Users must be able to read the charging limits and warnings on a nitrogen gas spring before they open it. We need something to carry that print on the cylinder.

The cylinder is zinc-plated steel, 38 mm in diameter. Between a filling port and a tapered shoulder it has a plain band, from 17 to 47.5 mm above the base. The spring slides into a pocket that may be as tight as 38.5 mm, so there is 0.25 mm of room on each side. Die lubricant wets the surface, at 5 to 60 °C. We make 4,000 springs a year.

Only 0.25 mm is free on each side, so a riveted plate is out and I use self-adhesive polyester film. At 0.1 mm thick it brings the cylinder to 38.2 mm, and the pocket still clears it. PET also stands up to oil.

The strip is 19 mm wide, well inside the 30.5 mm band. It wraps 340 degrees, about 113 mm, and leaves a gap of 6.6 mm between its ends. Without that gap a small error in length would lap one end over the other, and the raised edge could catch when the spring is pushed into its pocket.

A plain rectangle needs only a steel-rule die, which suits a few thousand a year.

CAD program (OpenSCAD, mm):

```openscad
// Label, as wrapped on the cylinder. z = 0 is its lower edge, 28 mm above the cylinder's base.

$fn = 360;

BODY_D = 38;
LABEL_W = 19;
LABEL_T = 0.1;
LABEL_WRAP = 340;

// The half section of a ring or groove that begins at z.
module band(inner, outer, z, width) {
    translate([inner / 2, z])
        square([(outer - inner) / 2, width]);
}

rotate_extrude(angle = LABEL_WRAP)
    band(BODY_D, BODY_D + 2 * LABEL_T, 0, LABEL_W);
```
